A friction brake runs right in front of an optical encoder. This part keeps the dust in and positions the encoder board. Zero is the rear face of the brake's last plate, plus is forward.

- Magnet body: 63 mm outside, rear end at +9.6. It is the centring reference.
- Last plate: 62 mm across, two M3 threads 17.5 mm either side of the axis. Three screw heads on a 55 mm circle stand 3 mm behind it; the brake hub and its ring reach -2.4.
- Shaft: 10 mm. Encoder hub: 17 mm across from -5.4 to -8.9. Code disc: 26 mm across, rear face at -9.1.
- Board: front face at -11.8, with 3.2 mm holes in line with the threads and two 2 mm holes at radius 16, at 215 and 325 degrees.
- Three 2.1 mm leads pass side by side, 34.2 mm above the axis, and need holding.

Warm, flame-retardant material required. 3000 a year.

Skirt, cup, pegs and lead clip in one moulding avoid adding up the errors of several parts. Glass-filled PBT in V0 grade keeps its size when warm.

The skirt reaches to +12.6 and grips the magnet body over 3 mm with a 62.92 mm seat, which centres everything behind it. Its 1.5 mm wall ends at 33 mm radius, just inside the leads. The floor starts 3.4 mm behind the plate and clears the screw heads by 0.4 mm. A ring wall and two bosses stand on the plate, so the screws clamp solid plastic.

On the back a cup of 34 mm surrounds the code disc, and the board is its lid. Two 1.95 mm pegs place the board. The shaft hole is 10.8 mm, and a collar 2.5 mm high overlaps the encoder hub with 0.4 mm of air. Dust must turn two corners to get in.

Walls have 1 degree of draft, and the mould parts at the skirt's mouth.

CAD program (CadQuery, mm):

```python
"""Encoder housing. z = 0 lies on the counterplate. The skirt is centred on the magnet body and keeps the brake's dust in; the pegs place the reader."""

import math
import cadquery as cq

DRAFT, MOULD_PIN_DRAFT = 1, 0.5
MOULD_R = 0.5
LEAD_IN = 0.4
SLIP = 0.05
FRONT_L = 19
REAR_L = 16
SHEET, TOOTHED, RINGS = 0.5, 160, 9  # lamination thickness
ACTIVE_L = TOOTHED * SHEET
X_STACK = -FRONT_L
X_TEETH = X_STACK - RINGS * SHEET
X_TEETH_END = X_TEETH - ACTIVE_L
X_REAR = X_TEETH_END - RINGS * SHEET
X_BRAKE_FLANGE = X_REAR - REAR_L
CLEAR_M3 = 3.4
LEAD_PITCH = 2.3
WEB_AT, WEB_T, BRAKE_SEAT = 5, 3, 1  # the flange's web, and the brake's raised seat on it
HUB_BORE = 10
BRAKE_D = 63
BODY_L = 29
BRAKE_GAP = 0.2
DISC_T = 3
STEEL_T = 3.2
SPACER_L = BRAKE_GAP + STEEL_T + DISC_T
X_BODY = X_BRAKE_FLANGE - WEB_AT - WEB_T - BRAKE_SEAT
X_ARMATURE = X_BODY - BODY_L - BRAKE_GAP
X_DISC = X_ARMATURE - STEEL_T
X_PLATE = X_DISC - DISC_T
PCB_T = 1.6
CODE_T = 0.2
ENCODER_FLANGE_D = 17
ENCODER_FLANGE_T = 3.5
READER, READER_GAP = (4, 4, 0.9), 1.8
X_ENCODER_STEP = -177
X_CODE = X_ENCODER_STEP - ENCODER_FLANGE_T
X_ENCODER_BOARD = X_CODE - CODE_T - READER_GAP - READER[2]
ENCODER_SCREW_R = 17.5
HOOD_WALL, HOOD_ROOM, HOOD_SEAT, HOOD_PRESS = 1.5, 3.4, 3, 0.08  # the seat only centres it, to 0.08 at the mould's widest; the two encoder screws hold it
CUP_D, CUP_WALL, CUP_BOSS_D = 34, 2, 6.4
MAZE_GAP, MAZE_H = 0.4, 2.5  # the labyrinth round shaft and encoder hub
PEG_D, PEG_ANGLES = 2, (215, 325)
LEAD_CLIP_Y, LEAD_CLIP_L, LEAD_CLIP_T, LEAD_CLIP_SLIT = 34.2, 5, 1.2, 2
X_HOOD = X_PLATE - STEEL_T


def slope(degrees):
    return math.tan(math.radians(degrees))


def polar(radius, angle):
    return radius * math.cos(math.radians(angle)), radius * math.sin(math.radians(angle))


def circle_of(radius, count, start=0):
    return [polar(radius, start + 360 * k / count) for k in range(count)]


ENCODER_SCREWS = circle_of(ENCODER_SCREW_R, 2)
PEGS = [polar((CUP_D - CUP_WALL) / 2, angle) for angle in PEG_ANGLES]


def turned(*points):
    """A half section (radius, z) revolved about z."""
    return cq.Workplane("XZ").polyline(points).close().revolve(360, (0, 0), (0, 1))


HOOD_MOUTH, HOOD_BACK, CUP_RIM = STEEL_T + SPACER_L + HOOD_SEAT, -HOOD_ROOM - HOOD_WALL, X_ENCODER_BOARD - X_HOOD
HOOD_D = BRAKE_D + 2 * HOOD_WALL


def hood_wall(inner, outer, root, tip):
    """A ring wall on the hood's floor, as wide as given at its tip."""
    lean = abs(tip - root) * slope(DRAFT)
    return turned((inner - lean, root), (inner, tip), (outer, tip), (outer + lean, root))


seat, outer, hole, maze = (BRAKE_D - HOOD_PRESS) / 2, HOOD_D / 2, HUB_BORE / 2 + MAZE_GAP, ENCODER_FLANGE_D / 2 + MAZE_GAP
lean, cup = slope(DRAFT), (CUP_D / 2 - CUP_WALL, CUP_D / 2)
widest = cq.selectors.RadiusNthSelector(-1)

housing = turned(
    (hole, -HOOD_ROOM),
    (seat - (HOOD_MOUTH - HOOD_SEAT + HOOD_ROOM) * lean, -HOOD_ROOM),
    (seat, HOOD_MOUTH - HOOD_SEAT),
    (seat, HOOD_MOUTH - LEAD_IN),
    (seat + LEAD_IN, HOOD_MOUTH),
    (outer, HOOD_MOUTH),
    (outer - (HOOD_MOUTH - HOOD_BACK) * lean, HOOD_BACK),
    (hole, HOOD_BACK),
)
housing = housing.faces("|Z").faces("<Z[1]").edges(widest).fillet(MOULD_R)
housing = housing.faces("<Z").edges(widest).fillet(MOULD_R + HOOD_WALL)

housing = (
    housing
    .union(hood_wall(*cup, -HOOD_ROOM, 0))  # stands on the counterplate
    .union(hood_wall(*cup, HOOD_BACK, CUP_RIM))
    .union(hood_wall(maze, maze + HOOD_WALL, HOOD_BACK, HOOD_BACK - MAZE_H))
)

for root, tip in ((-HOOD_ROOM, 0), (HOOD_BACK, CUP_RIM)):
    length = abs(tip - root)
    for x, y in ENCODER_SCREWS:
        housing = housing.union(cq.Workplane(obj=cq.Solid.makeCone(
            CUP_BOSS_D / 2, CUP_BOSS_D / 2 + length * lean, length,
            cq.Vector(x, y, tip), cq.Vector(0, 0, root - tip),
        )))

screw_r = (CLEAR_M3 + 0.2) / 2
for x, y in ENCODER_SCREWS:
    housing = housing.cut(cq.Workplane(obj=cq.Solid.makeCone(
        screw_r, screw_r + CUP_RIM * slope(MOULD_PIN_DRAFT), -CUP_RIM,
        cq.Vector(x, y, 0), cq.Vector(0, 0, -1),
    )))

pegs = (
    cq.Workplane("XY", origin=(0, 0, CUP_RIM))
    .pushPoints(PEGS)
    .circle((PEG_D - SLIP) / 2)
    .extrude(-(PCB_T + LEAD_IN))
)
housing = housing.union(pegs).faces("<Z").edges().chamfer(LEAD_IN)

# the phase leads are pressed in between the fingers
channel = (3 * LEAD_PITCH + 0.4, LEAD_CLIP_Y + LEAD_PITCH / 2 + 0.1)
finger_root, finger_end = outer - HOOD_WALL / 2, channel[1] + LEAD_CLIP_T
arm_x = (channel[0] + LEAD_CLIP_T) / 2
hook_l = channel[0] / 2 + LEAD_CLIP_T - LEAD_CLIP_SLIT / 2
hook_x = (LEAD_CLIP_SLIT + hook_l) / 2
for x, y, width, height in (
    (arm_x, (finger_root + finger_end) / 2, LEAD_CLIP_T, finger_end - finger_root),
    (hook_x, channel[1] + LEAD_CLIP_T / 2, hook_l, LEAD_CLIP_T),
):
    for side in (-1, 1):
        housing = housing.union(
            cq.Workplane("XY", origin=(0, 0, HOOD_MOUTH))
            .center(side * x, y)
            .rect(width, height)
            .extrude(-LEAD_CLIP_L, taper=DRAFT)
        )

result = housing
```
